We need an insert that closes the opening in the front left corner of a pool robot's handle and marks that side with a raised, light-coloured field.

Datum: x from the robot's midplane, y from midway between its axles (forward is negative), z from 96 mm below the axles.

The opening's corners at z = 177 are (86, -211), (118, -198.5), (127.5, -172.5) and (101.5, -180), with radii of 2, 9, 2 and 3; its walls open upward by 1 degree. The outside must continue the handle's surface, which passes (110, -203.5, 155), (110, -191, 174) and (110, -174, 190); the full surface is supplied.

Below stands a post at (110, -186) with a recess 8.9 wide and 2.5 deep, its floor at z = 160, and a hole for a 4.2 x 13 thread-forming screw from underneath, whose head bears 3 mm below that floor.

Ladders and steps may strike it at 0.24 m/s with the robot's 17 kg behind it, about 0.5 J. Chlorinated water and sun. 8,000 a year.

Ladders and steps may strike this corner, and its screw forms its own thread in the boss, so I choose ASA, in a UV-stabilised white grade, injection moulded. It takes such screws and is tough enough for a knock of 0.5 J. Polycarbonate is tougher, but a thread-forming screw keeps the boss under lasting tension, and polycarbonate cracks from that in time, the sooner with sun cream or pool cleaner on it.

The insert is a plate 4.2 mm thick that follows the handle's surface, with 0.3 mm of gap to the opening all round. Inside a border of about 3.6 mm the field is sunk by 2 mm, which leaves 2.2 mm of wall. The lens shape and a small round stud rise 1.3 mm from that field and stay 0.7 mm below the outer surface. The stud stands in the field's rear outer corner and runs into the border there, so only about a third of its round shows.

One boss of 8.6 mm stands in the post's recess and takes the screw from below, so no head shows. The opening's edge keeps the insert from turning. Where the curved surface would run out to a thin edge at the bottom, a slanting cut blunts it. The sides have 1 degree of draft, and the mould parts along the face.

CAD program (FreeCAD, mm):

```python
"""Corner window, moulded in UV-stabilised white ASA."""

import math
import FreeCAD as App
import Part
from FreeCAD import Vector

SKIN = 2.8  # lens and stud begin so deep under the outer surface, 0.8 inside the wall below the field
DRAFT, LEAST = 1, 0.6  # usual draft, and that of the boss and its bore
PILOT = 3.5
BOSS = 8.6
NOSE = [
    (0, [(-224, 70), (-223, 110), (-221.5, 140), (-216.5, 153), (-206, 162), (-190, 167), (-150, 190), (-80, 216), (10, 232)]),
    (55, [(-222.5, 70), (-221.5, 110), (-220, 140), (-215, 153), (-204.5, 162.5), (-188, 168.5), (-150, 191), (-80, 216), (10, 232)]),
    (89, [(-218, 70), (-217, 110), (-215.5, 138), (-209.5, 156), (-197, 172), (-178, 189), (-150, 202), (-80, 219), (10, 232)]),
    (110, [(-213.5, 70), (-212.5, 108), (-210, 134), (-203.5, 155), (-191, 174), (-174, 190), (-148, 202), (-80, 220), (10, 232)]),
    (130, [(-208.5, 70), (-207.5, 100), (-203.5, 128), (-196, 150), (-186, 169), (-171, 185), (-140, 201), (-80, 220), (10, 232)]),
    (150, [(-202, 70), (-201, 98), (-196, 124), (-187, 144), (-177, 160), (-163, 174), (-135, 190), (-80, 207), (10, 216)])]
INSERT_PLAN = [(86, -211, 2), (118, -198.5, 9), (127.5, -172.5, 2), (101.5, -180, 3)]
LENS_PLAN, LENS_STUD = [(97.5, -199.7, 2), (112.5, -193.8, 4), (116, -184, 3), (105.5, -186, 3)], (120.3, -179.8)  # raised in the window's sunk field
INSERT_FOOT = ((90.5, -208.5, 153.5), (114, -199.5, 156), (87, -199, 153.5))  # blunts its lower edge
INSERT_BOSS = (110, -186, 160)


def tan(degrees):
    return math.tan(math.radians(degrees))


def both(half):
    """A list of (x, ...) entries, then the same mirrored in x in reverse order: a closed, symmetric run."""
    return [*half, *[(-p[0], *p[1:]) for p in reversed(half) if p[0]]]


def outline(points, grow=0.0, z=0.0):
    """A closed wire through counter-clockwise corners (u, v, radius), moved outward by grow."""
    corners, edges, ends = [Vector(p[0], p[1], z) for p in points], [], []
    for k, point in enumerate(points):
        a = (corners[k] - corners[k - 1]).normalize()
        b = (corners[(k + 1) % len(points)] - corners[k]).normalize()
        turn = math.atan2(a.cross(b).z, a.dot(b))
        out = Vector(a.y + b.y, -a.x - b.x, 0).normalize()
        tip = corners[k] + out * (grow / math.cos(turn / 2))
        r = max(point[2] + math.copysign(1, turn) * grow, 0.3)
        run = r * abs(math.tan(turn / 2))
        ends.append((tip - a * run, tip - out * math.copysign(r / math.cos(turn / 2) - r, turn), tip + b * run))
    for k, (start, middle, end) in enumerate(ends):
        edges.append(Part.Arc(start, middle, end).toShape())
        edges.append(Part.LineSegment(end, ends[(k + 1) % len(ends)][0]).toShape())
    return Part.Wire(edges)


def prism(points, start, end, draft=DRAFT, grow=0.0):
    """That outline from start to end along z, narrowing toward end by draft."""
    return Part.makeLoft([outline(points, grow, start), outline(points, grow - abs(end - start) * tan(draft), end)], True, True)


def rod(d, start, end, x=0, y=0, draft=DRAFT):
    """A round rod of diameter d at start, narrowing toward end by draft."""
    return Part.makeCone(d / 2, d / 2 - (end - start) * tan(draft), end - start, Vector(x, y, start))


def resample(stations, rows, places):
    """Rows of numbers at other stations, on curves through the given rows that never overshoot them."""
    steps = [b - a for a, b in zip(stations, stations[1:])]
    rates = [[(v - u) / h for u, v in zip(a, b)] for a, b, h in zip(rows, rows[1:], steps)]
    slopes = [rates[0], *([2 * p * q / (p + q) if p * q > 0 else 0 for p, q in zip(a, b)] for a, b in zip(rates, rates[1:])), rates[-1]]
    out = []
    for s in places:
        k = max(min(sum(s >= a for a in stations) - 1, len(steps) - 1), 0)
        t, h = (s - stations[k]) / steps[k], steps[k]
        out.append([(1 + 2 * t) * (1 - t) ** 2 * a + t * (1 - t) ** 2 * h * p + t * t * (3 - 2 * t) * b + t * t * (t - 1) * h * q for a, b, p, q in zip(rows[k], rows[k + 1], slopes[k], slopes[k + 1])])
    return out


def spaced(a, b, count):
    return [a + (b - a) * k / (count - 1) for k in range(count)]


def sections(rows, places):
    """The runs of points that rows (station, points) give at those stations."""
    flat = resample([r[0] for r in rows], [[v for p in r[1] for v in p] for r in rows], places)
    return [[Vector(r[k], r[k + 1], 0) for k in range(0, len(r), 2)] for r in flat]


def facet(points):
    """The placement of the plane through three points."""
    a, b, c = [Vector(*p) for p in points]
    return App.Placement(a, App.Rotation(Vector(0, 0, 1), (b - a).cross(c - a)))


def tube(x, y, z, d=BOSS, pilot=PILOT):
    """A screw boss that rises from (x, y, z) into the shell above it."""
    return rod(d, z, z + 32, x, y, -LEAST).cut(rod(pilot, z - 1, z + 33, x, y, LEAST))


def nose(inset):
    """The solid under the nose's side profiles."""
    middle = NOSE[3][1]
    run = [0]
    for a, b in zip(middle, middle[1:]):
        run.append(run[-1] + math.dist(a, b))
    along = [*spaced(0, run[6], 16), *spaced(run[6], run[-1], 9)[1:]]
    rows = [(x, resample(run, points, along)) for x, points in both(NOSE)]
    rows.sort(key=lambda r: r[0])
    places, wires = spaced(-150, 150, 31), []
    for x, points, left, right in zip(places, *(sections(rows, [p + d for p in places]) for d in (0, 0.5, -0.5))):
        moved = []
        for k, p in enumerate(points):
            way = (points[min(k + 1, len(points) - 1)] - points[max(k - 1, 0)]).normalize()
            inward = Vector(way.y, -way.x, 0)
            q = p + inward * (inset * math.hypot(1, (left[k] - right[k]).dot(inward)))
            moved.append(Vector(x, q.x, q.y))
        corner = Vector(x, moved[-1].y + 1, 60)
        curve = Part.BSplineCurve()
        curve.interpolate(Points=moved, Parameters=along)
        wires.append(Part.Wire([
            curve.toShape(),
            Part.LineSegment(moved[-1], corner).toShape(),
            Part.LineSegment(corner, moved[0]).toShape()]))
    return Part.makeLoft(wires, True, False, False, 8)


def insert_body():
    above = Part.makeBox(200, 200, 200, Vector(-100, -100, 0))
    above.Placement = facet(INSERT_FOOT)
    return nose(0).common(prism(INSERT_PLAN, 200, 140, 1, 0.1)).common(above)


window = insert_body()
window = window.cut(nose(4.2).cut(tube(*INSERT_BOSS)))
window = window.cut(prism(INSERT_PLAN, 200, 140, 1, -3.5).cut(nose(2)))
top, bottom = nose(0.7), nose(SKIN)
raised = [body.common(top).cut(bottom) for body in (prism(LENS_PLAN, 150, 195, 1, 0.2), rod(3.6, 170, 190, *LENS_STUD, DRAFT))]
window = window.multiFuse(raised).removeSplitter()

result = window
Part.show(result)
```
